Under the cover of an air-cooled pump, a fan at the rear blows along the motor to the hot cylinder in front. This part closes the cover's open underside. Datum: x rearward from the cover's front edge, y from the motor axis, z up from the underside of the motor foot.

- It is clamped between the base and the motor foot by four M8 screws at x = 140 and 230, y ±25 mm, and carries the pump's 24 kg.
- Cover, lowered from above: side walls' inner faces at y ±98.5, lower edge at z = 15. The rear wall is bowed, its inner face at x = 316 in the middle and 307 at y ±97.
- One side (+y) is notched from x = 138.5 to 231.5 below the terminal box, whose underside is at z = 39.
- Cylinder, x = 7 to 70, at about 120 °C: lowest point z = 3.5, fin corners at y ±93, z = 17.5.
- End plate and filter box, forward of x = 7: lowest point z = -1.5.
- Yearly need: 4,000.

The floor has to be flat under the motor foot and then climb to the cover's lower edge on both sides. That is a bent sheet: 2 mm 5052-H32, laser cut and bent four times. A plastic floor would creep under the M8 screws, and steel of the same thickness would weigh nearly three times as much.

The wings rise at 17°. They end about 2 mm from the cover's edge, so the cover drops on freely and little air escapes, and they pass more than 3 mm below the fins.

A 90 mm tab on one wing turns up into the notch, with 1.5 mm free on each side, and stops 1.6 mm below the terminal box.

The bowed rear wall would hit a full-width sheet at its corners first. The floor therefore stops at x = 303, and only an 88 mm wide flap runs on to 309 and turns up. In front the floor starts at x = 16, 9 mm behind the end plate, which reaches lower than the floor's top. The screw holes are 9 mm.

The part in CadQuery (millimetres):

```python
"""Air guide. z = 0 is the middle of the sheet, 1 mm below the underside of the motor foot."""

from math import cos, radians, sin
import cadquery as cq

SIDES = (-1, 1)
BASE_X = 148
MOTOR_PAD_X, MOTOR_PAD_L, MOTOR_PAD_W = 185, 90, 50
BASE_SCREWS = [(MOTOR_PAD_X - BASE_X + i * MOTOR_PAD_L / 2, j * MOTOR_PAD_W / 2) for i in SIDES for j in SIDES]
GUIDE_T, GUIDE_BEND, GUIDE_FRONT, GUIDE_REAR, GUIDE_HALF, WING_L, WING_RISE = 2, 2, 16, 303, 47, 52, 17
FLAP_X, FLAP_W, FLAP_H, TAB_OUT, TAB_H = 308, 88, 15, 56, 22
TBOX_W = 90


def polar(r, angle):
    return r * cos(radians(angle)), r * sin(radians(angle))


def folded(plane, width, *corners):
    """A strip of the air guide's sheet, bent along these corners."""
    points = [cq.Vector(x, y, 0) for x, y in corners]
    runs = [(b - a).normalized() for a, b in zip(points, points[1:])]
    normals = [cq.Vector(-d.y, d.x, 0) for d in runs]  # every bend turns left, towards its normals
    bends = []
    for corner, n1, n2 in zip(points[1:-1], normals, normals[1:]):
        centre = corner + (n1 + n2) * ((GUIDE_BEND + GUIDE_T / 2) / (1 + n1.dot(n2)))
        bends.append((centre, n1, (n1 + n2).normalized(), n2))

    start = points[0] - normals[0] * (GUIDE_T / 2)
    strip = plane.moveTo(start.x, start.y)
    # along the outside of the bends
    r = GUIDE_BEND + GUIDE_T
    for centre, n1, middle, n2 in bends:
        p = centre - n1 * r
        strip = strip.lineTo(p.x, p.y).threePointArc(centre - middle * r, centre - n2 * r)
    for side in SIDES:
        p = points[-1] + normals[-1] * (side * GUIDE_T / 2)
        strip = strip.lineTo(p.x, p.y)
    # and back along the inside
    r = GUIDE_BEND
    for centre, n1, middle, n2 in reversed(bends):
        p = centre - n2 * r
        strip = strip.lineTo(p.x, p.y).threePointArc(centre - middle * r, centre - n1 * r)
    p = points[0] + normals[0] * (GUIDE_T / 2)
    return strip.lineTo(p.x, p.y).close().extrude(width)


(wing, rise), (tab, foot) = polar(WING_L, WING_RISE), polar(TAB_OUT, WING_RISE)

# floor and wings, a tab that shuts the notch under the terminal box, and the rear flap
guide = folded(
    cq.Workplane("YZ", origin=(GUIDE_FRONT, 0, 0)), GUIDE_REAR - GUIDE_FRONT,
    (-GUIDE_HALF - wing, rise), (-GUIDE_HALF, 0), (GUIDE_HALF, 0), (GUIDE_HALF + wing, rise),
)
guide = guide.union(folded(
    cq.Workplane("YZ", origin=(MOTOR_PAD_X - TBOX_W / 2, 0, 0)), TBOX_W,
    (GUIDE_HALF + wing, rise), (GUIDE_HALF + tab, foot), (GUIDE_HALF + tab, foot + TAB_H),
))
guide = guide.union(folded(
    cq.Workplane("XZ", origin=(0, FLAP_W / 2, 0)), FLAP_W,
    (GUIDE_REAR, 0), (FLAP_X, 0), (FLAP_X, FLAP_H),
))
guide = guide.cut(
    cq.Workplane("XY", origin=(BASE_X, 0, -GUIDE_T)).pushPoints(BASE_SCREWS).circle(4.5).extrude(2 * GUIDE_T)
)

result = guide
```
